A spraying drone's 8 litre tank hangs by its shoulders between two metal side beams and is lifted out by hand many times a day. Design the piece that lies between one beam and the tank; 20,000 are needed a year. Measured from the tank's upright middle axis, the beam's flat top runs from 135 to 152 mm out, with M3 threads 140 mm out and 82 mm to either side. The tank's belly is 240 mm across the drone at its middle, each side drawing in by 1° toward both ends, and 168 mm along it, with upright corners of about 30 mm radius, and its shoulder must rest 6 mm above the beam. One side carries about 45 N, three times that in a hard landing. The piece also has to keep the tank from shifting sideways, and it gets wet with pesticide.

The tank must rest softly, find its place by itself and not wander, so I mould a saddle in TPU. It cushions the shoulder and takes the rubbing of daily lifting.

The saddle is a flat piece 6 mm thick, which sets the shoulder's height. It is 176 mm long, and its inner edge follows the belly with 0.3 mm of clearance at the middle, about 1.2 mm where the corners begin and 0.5 mm at the tips. At both ends it reaches round the tank's corners, to 104 mm from the axis, so it locates the tank along the beam as well as across it.

Two M3 screws hold it. Their 7 mm recesses leave 3 mm of material under the heads and keep the heads below the tank. All shapes run straight through or open upward, so a plain two-part mould makes it. The same piece, turned round, fits the other beam.

The model, in CadQuery:

```python
"""Tank seat."""

import cadquery as cq

FRAME_Z = 360  # middle of the beams, above the floor
BEAM_X = 152
BEAM_H = 64
BEAM_W = 17
LAND_W = 10
BEAM_TOP = FRAME_Z + BEAM_H / 2
SCREW_X = BEAM_X - BEAM_W + LAND_W / 2  # line of the screws in the lands
TANK_DEPTH = 168
TANK_LEDGE = 398
TANK_X = 120
SEAT_SCREW_Y = 82
BAY_EAR = 3


def make_tank_seat():
    """A rubber saddle on the side beam: it bears the tank's ledge and reaches round its corners."""
    height = TANK_LEDGE - BEAM_TOP
    tank = (
        cq.Workplane("XY")
        .rect(2 * TANK_X + 0.6, TANK_DEPTH + 0.6)
        .extrude(10)
        .edges("|Z")
        .fillet(31)
    )
    return (
        cq.Workplane("XY", origin=(104, 0, 0))
        .box(BEAM_X - 2 - 104, 2 * 88, height, centered=(False, True, False))
        .edges("|Z and <X")
        .fillet(3)
        .edges("|Z and >X")
        .edges("|Z")
        .end(2)
        .faces(">X")
        .edges("|Z")
        .fillet(5)
        .cut(tank)
        .faces(">Z")
        .workplane(origin=(0, 0, height))
        .pushPoints([(SCREW_X, -SEAT_SCREW_Y), (SCREW_X, SEAT_SCREW_Y)])
        .cboreHole(3.4, 7, height - BAY_EAR)
    )


result = make_tank_seat()
```
